This is the body of an electric push-rod drive that works a robot's joints. It holds the motor and the screw's thrust bearing. Depths run along the axis from the upper rod end's centre.

- Bearing: 30 mm outside, from 36 to 50. The end cap clamps it from above.
- End cap: 56 mm across, stops 0.2 mm above the housing's top at 38 so that it bears only on the bearing, four M4 screws on a 43 mm circle, 45 degrees off the driver's side.
- Stator: 50 mm, bonded, from 57 to 82; its windings are 46 mm across and reach 4 mm further at both ends.
- Nose: a 49.9 mm spigot from 87.5 to 96, held by three radial M3 screws at 92, one on the driver's side and two 135 degrees from it.
- Driver board: its plane lies 26.5 mm from the axis, with M3 screws at 45 and 92. Socket pins reach in to 24 mm above depth 41. Three 2.1 mm motor leads come out at 54.5.
- Pull: 5,000 N peak.
- 1,400 a year.

Nearly everything here is round and must share one axis, so I turn it from 7075 bar, 56 mm across like the cap and 58 mm long. It is anodised, and the stator's heat goes straight into the wall.

When the rod pulls, the bearing pushes on the housing. A lip of 26 mm bore and 2 mm thickness stops it: 5,000 N over π × 30 × 2 mm is 27 MPa in shear. The load then goes up into the cap through four M4 threads, 1,250 N each. The metal round the bearing is 14 mm deep there, so the threads run right through it. The screws' clamping force passes through the lip too, as the cap bears only on the bearing. At 4,000 N a screw, usual for M4 of grade 8.8, the lip carries at most 16,000 + 5,000 = 21,000 N, which is 111 MPa in shear. 7075-T6 shears at about 330 MPa, so the lip holds.

Below the lip the bore opens to 47 mm for the windings, then to 50.04 mm for the bonded stator, and the nose uses that same bore.

The driver's flat leaves 1.5 mm of wall over the stator, against 3 mm elsewhere. It is cut 2.5 mm deeper at the top for the socket pins. The leads share one 4.8 mm hole.

CAD program (FreeCAD, mm):

```python
"""Linear housing."""

import FreeCAD as App
import Part
from FreeCAD import Vector

PITCH = {2: 0.4, 2.5: 0.45, 3: 0.5, 4: 0.7, 5: 0.8, 6: 1, 8: 1.25, 10: 1, 14: 1}
CLEAR = {2: 2.4, 2.5: 2.9, 3: 3.4, 4: 4.5, 5: 5.5, 6: 6.6, 8: 8.4}
LEAD_IN = 0.5
GLUE = 0.04  # play of a bonded seat
LEAD_HOLE = 4.8
LINEAR_D = 56
STATOR = 50
THRUST_BEARING, THRUST_TOP = (10, 30, 14), 36  # 3200, double row
CASE_TOP, CASE_END, STACK_TOP = 38, 96, 57
THRUST_LIP = 26
CAP_PCD = 43
FLAT, PIN_FLAT = 26.5, 24  # the driver's seat on the housing, and the room for its sockets' pins
DRIVER_HOLES = (45, 92)
X, Y, Z = Vector(1, 0, 0), Vector(0, 1, 0), Vector(0, 0, 1)


def spun(profile):
    """A solid of revolution about z, from corners (radius, z)."""
    points = [Vector(r, 0, z) for r, z in profile]
    face = Part.Face(Part.makePolygon(points + points[:1]))
    return face.revolve(Vector(0, 0, 0), Z, 360)


def drill(part, mouths, way, *steps):
    """Holes from each mouth along way, in steps of (diameter, depth)."""
    for mouth in mouths:
        for d, depth in steps:
            part = part.cut(Part.makeCylinder(d / 2, depth, mouth, way))
    return part


def tap(part, mouths, way, d, depth, through=False):
    """Tapped holes; a blind one is drilled three pitches deeper."""
    steps = [(d, depth)]
    if not through:
        steps.append((d - PITCH[d], depth + 3 * PITCH[d]))
    return drill(part, mouths, way, *steps)


def circle_of(pcd, count, start=0, z=0):
    return [App.Rotation(Z, start + k * 360 / count).multVec(Vector(pcd / 2, 0, z)) for k in range(count)]


def turned_linear_housing():
    bore, d, width = THRUST_BEARING
    lip = -THRUST_TOP - width
    seat = (STATOR + GLUE) / 2
    return spun([
        (LINEAR_D / 2, -CASE_TOP),
        (LINEAR_D / 2, -CASE_END),
        (seat + LEAD_IN, -CASE_END),
        (seat, -CASE_END + LEAD_IN),
        (seat, -STACK_TOP),
        ((STATOR - 3) / 2, -STACK_TOP),
        ((STATOR - 3) / 2, lip - 2),
        (THRUST_LIP / 2, lip - 2),
        (THRUST_LIP / 2, lip),
        (d / 2, lip),
        (d / 2, -CASE_TOP - LEAD_IN),
        (d / 2 + LEAD_IN, -CASE_TOP),
    ])


NOSE_SCREWS = [App.Rotation(Z, angle).multVec(Vector(0, -1, 0)) for angle in (135, 225)]  # the driver's lower screw is the third

housing = turned_linear_housing()
housing = housing.cut(Part.makeBox(40, LINEAR_D - FLAT, CASE_END - CASE_TOP, Vector(-20, -LINEAR_D, -CASE_END)))
housing = housing.cut(Part.makeBox(40, LINEAR_D - PIN_FLAT, 3, Vector(-20, -LINEAR_D, -CASE_TOP - 3)))
housing = tap(housing, circle_of(CAP_PCD, 4, 45, -CASE_TOP), -Z, 4, 14, through=True)
housing = tap(housing, [Vector(0, -FLAT, -DRIVER_HOLES[0])], Y, 3, 7)
housing = drill(housing, [Vector(0, -FLAT, -DRIVER_HOLES[1])], Y, (CLEAR[3], 5))
housing = drill(housing, [Vector(0, -FLAT, 2.5 - STACK_TOP)], Y, (LEAD_HOLE, 6))  # motor leads
for way in NOSE_SCREWS:
    housing = drill(housing, [way * (LINEAR_D / 2) - Z * DRIVER_HOLES[1]], -way, (CLEAR[3], 5))

result = housing.removeSplitter()
Part.show(result)
```
